Between two lip seals at the end of a conveyor shaft sits a spacer that spreads grease all round the shaft. While the seal housing's bolts are slack, it must also centre that housing, which weighs about 4.5 kg, on the shaft to within 0.2 mm.

The housing's bore is 72 mm and 22 deep. The seals are 7 mm wide, one at each end of the bore. Grease arrives through a 7 mm hole in the bore's wall, 11 mm from either end. The ring can sit at any angle to it. The shaft is 39.97 mm, hardened and ground, and turns at 60 rpm in both directions. The ring must not score it, and must not press on the seals. It can get as warm as the sand, 60 °C. 240 are needed a year.

Acetal runs on a greased shaft at 0.125 m/s without scoring it, and turns cleanly from tube. Outside, bore and grooves are cut in one chucking, which keeps them concentric.

The seals leave 8 mm between them, so the ring is 7.5 mm long and doesn't press on them. The outside is 71.9 mm and the bore 40.2. Half the play on each adds up to 0.05 + 0.115 mm, so the housing can sit at most 0.17 mm off centre.

The grease may arrive at any angle. A groove 3 mm wide and 2.5 deep runs round the outside and leads it to four radial 2.5 mm holes. These open into an equal groove in the bore, which spreads it round the shaft. Beside that groove a land of about 2 mm is left on each side to ride on the shaft. At 60 °C the ring grips the housing, but still clears the shaft.

The model, in CadQuery:

```python
"""Lantern ring. Leads the grease in between the seals. Its bore centres the seal housing on the shaft whenever the housing's bolts are slack."""

import cadquery as cq

SHAFT_D = 40
SEAL_D = 72
SEAL_W = 7
SEAL_BORE_DEPTH = 22
LANTERN_D, LANTERN_BORE, LANTERN_L = SEAL_D - 0.1, SHAFT_D + 0.2, SEAL_BORE_DEPTH - 2 * SEAL_W - 0.5
LANTERN_GROOVE_W, LANTERN_GROOVE_DEPTH, LANTERN_CHAMFER = 3, 2.5, 0.3
LANTERN_HOLE_D, LANTERN_HOLE_ANGLES = 2.5, range(0, 360, 90)


def ring(bore, outside, length):
    return cq.Workplane("XY").circle(outside / 2).circle(bore / 2).extrude(length)


lantern = ring(LANTERN_BORE, LANTERN_D, LANTERN_L).edges("%CIRCLE").chamfer(LANTERN_CHAMFER)

# a groove outside, and one in the bore
middle = cq.Workplane("XY", origin=(0, 0, LANTERN_L / 2))
outer_groove = (
    middle.circle(SEAL_D)
    .circle(LANTERN_D / 2 - LANTERN_GROOVE_DEPTH)
    .extrude(LANTERN_GROOVE_W / 2, both=True)
)
bore_groove = middle.circle(LANTERN_BORE / 2 + LANTERN_GROOVE_DEPTH).extrude(LANTERN_GROOVE_W / 2, both=True)
lantern = lantern.cut(outer_groove).cut(bore_groove)

hole = cq.Workplane("YZ", origin=(0, 0, LANTERN_L / 2)).circle(LANTERN_HOLE_D / 2).extrude(LANTERN_D / 2)
for angle in LANTERN_HOLE_ANGLES:
    lantern = lantern.cut(hole.rotate((0, 0, 0), (0, 0, 1), angle))

result = lantern
```
